- One of these carries each end of the coil spring that tensions a rubber track.
- Spring: 58 mm outside, 38 mm inside, wire 10 mm; 317 mm long when free, 260 mm as fitted, 220 mm at full recoil. Force 3.3 kN fitted, 5.6 kN at full recoil.
- On the common axis runs an M12 rod. It slides through the part at one end. At the other, an M12 nut 10.8 mm high stands on the rod inside the spring.
- Behind one end is a flat steel face that covers the whole spring. Behind the other is a bar only 36 mm high, centred on the axis.
- Room: 32.5 mm from the axis to the frame's roof.
- Mud and water get in.
- 160 a year.

A spring 317 mm long on a mean diameter of 48 mm has a ratio of 6.6. Above about 5.3 it can bow out sideways even between flat ends, so the seat must also guide it.

I turn it from 6061 bar as a flange with a long nose. The nose is 36.6 mm across, 0.7 mm clear of the coils all round, and the part is 85 mm long overall. At full recoil the two noses still stand 220 - 2 x 82 = 56 mm apart, which leaves room for the nut. The bore is 12.5 mm, free on the rod.

The flange is 60 mm across and 3 mm thick. Where the 36 mm bar doesn't back it, the spring presses 5.7 mm outside the nose: 6 x 5,600 x 5.7 / (π x 36.6 x 3²) = 185 MPa at full recoil, under the alloy's 275 MPa. The bare alloy resists the wet. One shape serves both ends.

The part in FreeCAD (millimetres):

```python
"""Spring seat."""

import FreeCAD as App
import Part
from FreeCAD import Vector

SPRING_D = 58
SPRING_WIRE = 10
SEAT_D, SEAT_T, SEAT_NOSE = 60, 3, 85  # the long noses keep the spring straight


def spin(profile):
    """Revolves a list of (radius, z) about Z."""
    points = [Vector(r, 0, z) for r, z in profile]
    half = Part.Face(Part.makePolygon(points + points[:1]))
    return half.revolve(Vector(0, 0, 0), Vector(0, 0, 1), 360)


SEAT_PROFILE = [(6.25, 0), (SEAT_D / 2, 0), (SEAT_D / 2, SEAT_T), (SPRING_D / 2 - SPRING_WIRE - 0.7, SEAT_T), (SPRING_D / 2 - SPRING_WIRE - 0.7, SEAT_NOSE - 1),
                (SPRING_D / 2 - SPRING_WIRE - 1.7, SEAT_NOSE), (6.25, SEAT_NOSE)]

result = spin(SEAT_PROFILE)
Part.show(result)
```
